Design the magnetic core for the storage choke of a step-down converter: 12 V out, 10 A, switching at 200 kHz from up to 40 V. The winding has 16 turns of four parallel 1 mm enamelled wires, so 64 wires pass through the core. They lie in two layers, which add 2.2 mm to every surface.

We want 15 µH or more at rest, and about 10 µH left at 10 A DC, to keep the ripple near 4 A. The wound choke must fit in a space 29 mm across and 13 mm high, and will be buried in epoxy at up to 100 °C. We need 30,000 a year.

A steady 10 A through 16 turns would saturate an ungapped ferrite ring. Pressed iron-silicon-aluminium powder has its gap spread between the grains and gives way gradually, so I choose a plain ring of permeability 90, fired and coated with epoxy.

The eye comes first. At 14 mm, two layers hold about 66 wires of 1.1 mm over the enamel, enough for 64. At 12 mm they would hold about 55.

The wires lie on the epoxy, so the ring's sizes are over the coat, which is usually about 0.3 mm thick. With 23 mm outside and 7.6 mm height the powder's section is about 26.6 mm² and the effective path 57 mm. That gives 4π x 10⁻⁷ x 90 x 16² x 26.6 / 57 mm, or about 13.5 µH. A ring of that size misses the 15 µH by about 1.5 µH, and I expect only 9 µH from it at 10 A.

So I make the ring 24 mm outside and 8.2 mm high over the coat, with the eye kept at 14 mm. The powder's section is then 32.7 mm² and the path 58.6 mm, which give about 16 µH. I expect 10.5 µH at 10 A, to be measured.

Wound, the ring is 28.4 mm across and 12.6 mm high, inside the space. Its edges have a 1.2 mm radius, so that they don't cut the enamel.

I ask the winding's designer to shape the turns to this ring, and to end the two tails below it, no more than 2.2 mm above the winding's underside. They are 2.4 mm thick and stand 12.8 mm from the middle, so beside the ring they would run 0.4 mm into it. Their holes in the board can stay where they are.

The model, in OpenSCAD:

```openscad
// Choke core. z = 0 is the underside of its winding.

$fn = 96;

CORE_OD = 24;
CORE_ID = 14;
CORE_H = 8.2;
CORE_R = 1.2;
BUILD = 2.2;

module rounded_rectangle(size, r) {
    offset(r = r)
        square([size[0] - 2 * r, size[1] - 2 * r], center = true);
}

rotate_extrude()
    translate([(CORE_OD + CORE_ID) / 4, BUILD + CORE_H / 2])
        rounded_rectangle([(CORE_OD - CORE_ID) / 2, CORE_H], CORE_R);
```
